- A therapy glove needs a band that draws it snug across the palm and is closed with one hand.
- Datum: x = 0 at the outer edge of the hand on the little finger's side, with -x toward the thumb. y runs along that edge toward the fingertips. z = 0 is the band's lowest face.
- Fixed end: sewn under the edge of a cloth panel at x 0, z 19, centred on y 0. The hand's edge is rounded there, at about 14 mm radius.
- Free end: carries a hook patch 26 x 14 mm on its upper face, centred near x -63, y -56. It closes on a loop-faced flap above it.
- The band must lie flat on the palm between the two, and bend with it.
- Pulled by hand only; damp skin; 20,000 a year.

The anchor and the landing place aren't in line, so a straight band would pucker. I cut the strap with a knee instead. It runs 24 mm in from the hand's edge and then turns 55° toward the wrist, which points it straight at the hook patch.

It is 1.5 mm fabric cut on a steel-rule die, so the knee costs nothing extra. The width is 20 mm, which leaves 3 mm of cloth on each side of the 14 mm hooks. The free leg is 75 mm between the centres of its round ends, so the cloth runs 3.5 mm past the patch and its edge can be picked up.

The sewn end is rolled up round the hand's edge at 14 mm radius, then stands 5 mm straight up to the seam.

CAD program (build123d, mm):

```python
"""Palm strap."""

from build123d import *

CLOTH = 1.5
SIDE_Z, PALM_Z = 84, 70  # side seams, underside of the palm
HOOK_T = 1
STRAP_W = 20
STRAP_R = 14
STRAP_ANGLE = 55
STRAP_L = 75


def sector(radius, start, angle):
    with BuildSketch() as sketch:
        with BuildLine():
            arc = CenterArc((0, 0), radius, start, angle)
            Polyline(arc @ 1, (0, 0), arc @ 0)
        make_face()
    return sketch.sketch


FLAP_DROP = CLOTH + HOOK_T
STRAP_Z = PALM_Z - FLAP_DROP - HOOK_T - CLOTH
STRAP_KNEE = Pos(-STRAP_R - STRAP_W / 2, 0, 0) * Rot(0, 0, 180 + STRAP_ANGLE)

with BuildPart() as part:
    with BuildSketch(Plane.XZ):
        with Locations((-STRAP_R, STRAP_R)):
            add(sector(STRAP_R, 270, 90))
            Circle(STRAP_R - CLOTH, mode=Mode.SUBTRACT)
        with Locations((0, STRAP_R)):
            Rectangle(CLOTH, SIDE_Z - STRAP_Z - STRAP_R, align=(Align.MAX, Align.MIN))
    extrude(amount=STRAP_W / 2, both=True)
    with BuildSketch():
        with Locations((-STRAP_R, 0)):
            Rectangle(STRAP_W / 2, STRAP_W, align=(Align.MAX, Align.CENTER))
        with Locations(STRAP_KNEE * Pos(STRAP_L / 2, 0)):
            SlotCenterToCenter(STRAP_L, STRAP_W)
    extrude(amount=CLOTH)

result = part.part
```
